This part draws and expels water, ethanol or dilute bleach in a throwaway 10 mL syringe, and has to seal by itself, without oil or rubber.

It runs in a clear polypropylene barrel with a parallel 15.4 mm bore. Measure from the inside of the barrel's flat front wall, where the plunger lands. The wall is flat to 12.5 mm diameter; round it a channel 0.75 mm deep runs out to the bore. The zero mark is 0.5 mm ahead of the datum. A ring formed once the plunger is in guides the rod: 14.2 mm inside diameter, land from 62.1 to 64.1 mm. Its 45° flank, which leaves the bore at 61.5 mm, stops the head. The mouth is at 73 mm; fingers need 10 mm behind it.

Stroke to the stop: at least 59.1 mm. Sliding force: 10 N at most. Thumb push: 66 N for 30 s, with 3 bar on the head. Quantity: 50 million a year.

HDPE slides on the polypropylene bore without oil, and one moulding can carry seal, rod and thumb rest.

The seal is a lip about 0.4 mm thick that points forward into the channel and flares to a 15.6 mm bead, 0.2 mm over the bore. Being thin, it springs where a solid rim would jam, and pressure in the groove inside it spreads it. The bead's front edge stands at the zero mark. Behind it the head's 15.2 mm back rim limits side movement and meets the ring after 60.3 mm.

Four drafted ribs, 14 mm across, run in the ring with 0.1 mm of play a side. They are about 1 mm thick, so they cool fast. They narrow to an 8 mm neck near the mouth. One rib has a rounded shoulder and a notch, which cost some guidance as they pass the ring.

The 19.5 mm thumb disc stands 11.5 mm behind the mouth. The ribs' ends there are the most stressed place at 66 N and need a test.

CAD program (OpenSCAD, mm):

```openscad
// Plunger. It lies along x, thumb disc toward +x. x = 0 is the outside of the barrel's front wall, 1.5 mm ahead of the brief's datum.

$fn = 96;

BORE = 15.4;
WALL = 0.75;
BORE_R = BORE / 2;
FRONT_WALL = 1.5;  // thickness of the barrel's front wall; the plunger lands on its inside, the brief's datum
CHANNEL_X = WALL;
CORNER = 0.25;
EDGE_ROUND = 0.3;
DRAFT = 1;
ZERO_X = CHANNEL_X + CORNER;
SEAL_OVERSIZE = 0.2;  // the bead on the lip, over the bore's diameter
SEAL_LAND = 0.1;
SEAL_R = BORE_R + SEAL_OVERSIZE / 2;
BEAD_BACK_X = ZERO_X + SEAL_LAND;
LIP_R = 7.55;  // thin lip that points forward and flares to the bead
LIP_T = 0.4;
LIP_EDGE = 0.25;
LIP_LEAD = 0.15;
HEAD_T = 1.5;
HEEL_R = 7.6;  // the heel, the head's back rim, takes side loads off the lip
HEAD_WEB = 0.55;  // the web bends with the lip
GROOVE_FLOOR = 0.75;
GROOVE_FLARE = 0.1;
GROOVE_ROUND = 0.3;
HEAD_BACK_X = FRONT_WALL + HEAD_T;
LIP_X = ZERO_X - LIP_LEAD;
ROOT_X = HEAD_BACK_X - HEAD_WEB;
RIB_R = 7;
NECK_R = 4;
NOTCH_R = 4.3;
RIB_ROOT = 1.15;
RIB_EDGE = 0.9;
ROOT_ROUND = 0.3;
SHOULDER_X = 4.5;
NOTCH_X = 17.8;
NOTCH_WIDTH = 1.4;
NOTCH_ROUND = 0.6;
RIB_CORNER = 2;
RIB_END_X = 71.3;
NECK_X = 73.8;
NECK_BLEND = 1.5;
THUMB_X = 86.2;
THUMB_D = 19.5;
THUMB_T = 1.5;

eps = 0.001;
rib_x = HEAD_BACK_X - HEAD_WEB / 2;
slope = tan(DRAFT);

// Arc of radius r in the corner p between its neighbours a and b
function corner_arc(a, p, b, r) =
    let (
        u = (a - p) / norm(a - p),
        v = (b - p) / norm(b - p),
        half = acos(u * v) / 2,
        centre = p + (u + v) / norm(u + v) * r / sin(half),
        start = p + u * r / tan(half) - centre,
        from = atan2(start.y, start.x),
        sweep = -sign(cross(u, v)) * (180 - 2 * half),
        steps = ceil(abs(sweep) * $fn / 360)
    )
    [for (i = [0 : steps]) centre + r * [cos(from + sweep * i / steps), sin(from + sweep * i / steps)]];

// Outline through [x, y] for sharp corners and [x, y, radius] for round ones
function rounded(points) =
    let (n = len(points), xy = [for (p = points) [p[0], p[1]]])
    [for (i = [0 : n - 1])
        each len(points[i]) < 3
            ? [xy[i]]
            : corner_arc(xy[(i + n - 1) % n], xy[i], xy[(i + 1) % n], points[i][2])];

// Turns an outline of [x, radius] about the x axis, from +y towards +z
module revolve_x(points, angle = 360) {
    rotate([90, 0, 90])
        rotate_extrude(angle = angle)
            polygon([for (p = rounded(points)) [p.y, p.x]]);
}

// Outline of the ribs: straight from the head, then a slope to the neck; it runs into head and thumb disc
module outline() {
    revolve_x([
        [rib_x, 0], [rib_x, RIB_R], [RIB_END_X, RIB_R, RIB_CORNER],
        [NECK_X, NECK_R, NECK_BLEND], [THUMB_X, NECK_R, NECK_BLEND],
        [THUMB_X, NECK_R + 2 * NECK_BLEND], [THUMB_X + THUMB_T, NECK_R + 2 * NECK_BLEND],
        [THUMB_X + THUMB_T, 0]
    ]);
}

// The rib toward -y has a rounded shoulder behind the head, and a notch
module reliefs() {
    notch_front = NOTCH_X - NOTCH_WIDTH / 2;
    notch_back = NOTCH_X + NOTCH_WIDTH / 2;
    top_r = RIB_R + eps;
    rotate([180 - 45, 0, 0])
        revolve_x([
            [rib_x - eps, BORE_R], [rib_x - eps, NOTCH_R, NOTCH_ROUND],
            [SHOULDER_X, NOTCH_R, NOTCH_ROUND], [SHOULDER_X, top_r, RIB_CORNER],
            [notch_front, top_r, RIB_CORNER], [notch_front, NOTCH_R, NOTCH_ROUND],
            [notch_back, NOTCH_R, NOTCH_ROUND], [notch_back, top_r, RIB_CORNER],
            [notch_back + 2 * RIB_CORNER, top_r], [notch_back + 2 * RIB_CORNER, BORE_R]
        ], angle = 90);
}

// Four drafted ribs in a cross
module cross_ribs() {
    rotate([90, 0, 90])
        linear_extrude(THUMB_X + THUMB_T)
            offset(r = -ROOT_ROUND) offset(delta = ROOT_ROUND)
                for (a = [0 : 90 : 270])
                    rotate(a)
                        polygon([[0, -RIB_ROOT / 2], [BORE_R, -RIB_EDGE / 2],
                                 [BORE_R, RIB_EDGE / 2], [0, RIB_ROOT / 2]]);
}

// Head: an even plate that lands on the barrel's front wall; pressure in the groove spreads the lip
module head() {
    root_r = LIP_R - LIP_T;
    flare_x = BEAD_BACK_X + SEAL_R - LIP_R;
    edge_r = SEAL_R - LIP_LEAD;
    floor_r = root_r - GROOVE_FLOOR;
    revolve_x([
        [FRONT_WALL + floor_r * slope, 0], [FRONT_WALL, floor_r - GROOVE_FLARE],
        [ROOT_X, floor_r, GROOVE_ROUND], [ROOT_X, root_r, GROOVE_ROUND],
        [flare_x, root_r + (ROOT_X - flare_x) * slope],
        [LIP_X, edge_r - LIP_EDGE], [LIP_X, edge_r],
        [ZERO_X, SEAL_R], [BEAD_BACK_X, SEAL_R],
        [flare_x, LIP_R, GROOVE_ROUND], [ROOT_X, HEEL_R],
        [HEAD_BACK_X, HEEL_R, GROOVE_ROUND], [HEAD_BACK_X + HEEL_R * slope, 0]
    ]);
}

// Thumb disc, drafted on both faces
module disc() {
    rise = THUMB_D / 2 * slope;
    revolve_x([
        [THUMB_X - rise, 0], [THUMB_X, THUMB_D / 2, EDGE_ROUND],
        [THUMB_X + THUMB_T, THUMB_D / 2, EDGE_ROUND], [THUMB_X + THUMB_T + rise, 0]
    ]);
}

union() {
    intersection() {
        difference() {
            outline();
            reliefs();
        }
        cross_ribs();
    }
    head();
    disc();
}
```
